In a wheeled delivery base, this part carries the two front columns of the payload frame and the navigation computer. Datum: x from the middle, y from the wheel axis (front negative), z from the columns' lower ends; mm.

- Columns: 20 mm, M8 from below, at (±100, -135). Each presses down with 300 N.
- Base plate: top at z = -71, with 6.6 mm holes at (±60, -204). Caster wheels swivel beside it from |x| = 96; a skirt stands at y = -218.
- Two towers behind: front faces at y = -105, each with an M6 bolt coming forward at x = ±100, z = 18.
- Computer: on top, four M4 at (±65, -170 and -142); its case starts at y = -114.
- A relay enters from below, between y = -185 and -81.
- Caster arms swing beside it from |x| = 114.
- Dry indoor use; 200 a year.

The relay needs the space underneath, so there can be only one leg, at the front. The rear edge hangs on the towers instead.

One strip of 4 mm S235, laser-cut and folded three times, does this without welding: foot, leg, shelf and an upturned flange. The flange rises 28 mm, to take the tower bolts at z = 18 with 10 mm above their centres. Its holes and the foot's are 8.7 mm, for M6 clinch nuts, as no spanner reaches behind them once the base is built up.

The shelf is 220 mm wide, 4 mm clear of each caster arm. The leg narrows to 160 mm, to stand between the caster wheels.

A column stands 28 mm from the flange and 53 mm from the leg, which gives 300 x 28 x 53 / 81 = 5.5 N m. Over a 40 mm strip less the 9 mm hole, that is about 66 MPa, well under the steel's 235. Zinc plating suits dry rooms.

The part in OpenSCAD (millimetres):

```openscad
// Front bridge. A shelf between the rockers, on one leg; its rear flange is tied to both towers. z = 0 is the top of the shelf.

$fn = 96;
eps = 0.01;

CLEAR_8 = 9;     // ISO 273 medium
CLINCH_6 = 8.7;  // hole

function pair(x, y) = [[-x, y], [x, y]];
function four(x, y, cx = 0, cy = 0) = [for (j = [-1, 1], i = [-1, 1]) [cx + i * x, cy + j * y]];

CARRIER_X = 130;
CARRIER_W = 32;
PIN_FLANGE_T = 2;
BUSH_FLANGE_T = 2;
TOWER = [20, 60];
TOWER_Y = -75;
TIE_Z = 122;
CASTER_H = 100;
PLATE_T = 4;
BRIDGE_T = 4;
BRIDGE_BEND_R = 4;
BASE_Z = 29;
BASE_TOP = BASE_Z + PLATE_T;
SHELF_TOP = CASTER_H + BRIDGE_T;
WING_Y = 179;
LEG_Y = 190;
LEG_FOOT_Y = 214;
LEG_W = 160;
FRONT_BOLTS = pair(60, -204);
FRONT_BRIDGE_W = 220;
TIE_EDGE = 10;
COLUMN_X = 100;
POST_Y = 135;
PIN_X = CARRIER_X - CARRIER_W / 2 - BUSH_FLANGE_T - PIN_FLANGE_T;
TOWER_X = PIN_X - TOWER[0] / 2;
COLUMNS = pair(COLUMN_X, -POST_Y);
TIE_Y = TOWER_Y - TOWER[1] / 2;
COMPUTER_Y = -156;
COMPUTER_HOLES = four(65, 14, 0, COMPUTER_Y);

half = BRIDGE_T / 2;
floor_z = BASE_TOP - SHELF_TOP;
flange = TIE_Y - half;
leg = half - LEG_Y;
tie = TIE_Z - SHELF_TOP;
line = [
    [-LEG_FOOT_Y, floor_z + half],
    [leg, floor_z + half],
    [leg, -half],
    [flange, -half],
    [flange, tie + TIE_EDGE]
];

module circles(points, d) {
    for (p = points)
        translate(p) circle(d = d);
}

function along(line, i) = (line[i + 1] - line[i]) / norm(line[i + 1] - line[i]);
function left(v) = [-v[1], v[0]];

// One side of a sheet with square bends: r is the middle line's radius, s the distance to its left.
function side(line, r, s) =
    let (n = len(line) - 1)
    [
        line[0] + s * left(along(line, 0)),
        for (i = [1 : n - 1])
            let (
                u = along(line, i - 1),
                v = along(line, i),
                turn = u[0] * v[1] - u[1] * v[0],
                centre = line[i] + r * (v - u)
            )
            for (a = [0 : 360 / $fn : 90])
                centre + (r - s * turn) * (sin(a) * u - cos(a) * v),
        line[n] + s * left(along(line, n - 1))
    ];

// The section of a folded sheet, from the corners of its middle line.
module strip(line, t, r) {
    a = side(line, r + t / 2, t / 2);
    b = side(line, r + t / 2, -t / 2);
    polygon(concat(a, [for (i = [len(b) - 1 : -1 : 0]) b[i]]));
}

module rounded_square(size, r) {
    translate([r, r])
        offset(r = r)
            square([size[0] - 2 * r, size[1] - 2 * r]);
}

difference() {
    rotate([90, 0, 90])
        linear_extrude(height = FRONT_BRIDGE_W, center = true)
            strip(line, BRIDGE_T, BRIDGE_BEND_R);

    translate([0, 0, floor_z - eps])
        linear_extrude(height = -floor_z + 2 * eps) {
            // the leg stands between the casters
            for (m = [0, 1])
                mirror([m, 0])
                    translate([LEG_W / 2, -WING_Y - LEG_W])
                        rounded_square([LEG_W, LEG_W], 2);
            circles(FRONT_BOLTS, CLINCH_6);
            circles(COLUMNS, CLEAR_8);
            circles(COMPUTER_HOLES, 4);
        }

    translate([0, TIE_Y + eps, 0])
        rotate([90, 0, 0])
            linear_extrude(height = BRIDGE_T + 2 * eps)
                circles(pair(TOWER_X, tie), CLINCH_6);
}
```
